Design the cross pin that keeps a multicopter's folding arm up. It lies across a forked aluminium bracket, 23 mm wide outside and 13 mm inside, in two level slots 5 mm wide, and slides 12 mm along them.

The arm's tail has two prongs, each 2.6 mm wide and 7.4 mm apart, which press up on the pin with 560 N in all. A spring of 6 mm outside diameter pushes it from the hub side, at mid-width. Inside the spring runs a 4 mm rod that ends in an M3 stud 4.2 mm long, and has to be fixed to the pin.

A knob goes on each end: it has a 4.9 mm bore 1.5 mm deep, must stay 0.2 mm off the bracket, and its M2.5 screw reaches 5 mm into the pin. Dust, grease, frequent use. 3,000 a year.

The pin slides in anodised aluminium, so I make it of brass, turned from bar to 4.85 mm, which leaves 0.15 mm in the slots.

Knob bores and gaps fix the length: 23 + 2 x (0.2 + 1.5) = 26.4 mm. Both ends are tapped M2.5, 6 mm deep, for 5 mm of screw.

A spring can't sit on a round pin, and a rod can't tighten against one. So a flat 7 mm long is milled 1.8 mm from the axis, with an M3 thread right through it. From flat to far side is 4.2 mm, so the stud doesn't stick out.

That thread is the weak section. Each side carries 280 N over 4 mm, from prong to mid-cheek, which is 1.1 N·m. With the hole taken out, 7.3 mm³ of section modulus remains, so about 150 MPa, roughly half of the yield of half-hard brass.

The part in CadQuery (millimetres):

```python
"""Latch pin."""

import cadquery as cq

PITCH = {2.5: 0.45, 3: 0.5, 4: 0.7}
EDGE_BREAK = 0.3
BRACKET_W = 23
LATCH_D = 5
SLIDING_PLAY = 0.15
KNOB_PILOT = 1.5
KNOB_GAP = 0.2
PIN_D = LATCH_D - SLIDING_PLAY
PIN_L = BRACKET_W + 2 * (KNOB_GAP + KNOB_PILOT)
PIN_FLAT, PIN_FLAT_L, PIN_THREAD_L = 1.8, 7, 6  # spring seat, from the pin's axis
STUD_D = 3


def tapped_hole(d, depth):
    """A blind thread that hangs from z = 0, with the tap drill's hole two pitches deeper."""
    thread = cq.Workplane("XY").circle(d / 2).extrude(-depth)
    drill = cq.Workplane("XY").circle((d - PITCH[d]) / 2).extrude(-(depth + 2 * PITCH[d]))
    return thread.union(drill)


end_hole = tapped_hole(2.5, PIN_THREAD_L).translate((0, 0, PIN_L / 2))
flat = (
    cq.Workplane("XY")
    .box(LATCH_D, LATCH_D, PIN_FLAT_L)
    .translate((-PIN_FLAT - LATCH_D / 2, 0, 0))
)
stud_hole = cq.Workplane("YZ").circle(STUD_D / 2).extrude(LATCH_D, both=True)

pin = (
    cq.Workplane("XY")
    .circle(PIN_D / 2)
    .extrude(PIN_L / 2, both=True)
    .faces("<Z or >Z")
    .edges()
    .chamfer(EDGE_BREAK)
    .cut(end_hole)
    .cut(end_hole.mirror("XY"))
    .cut(flat)
    .cut(stud_hole)
)

result = pin
```
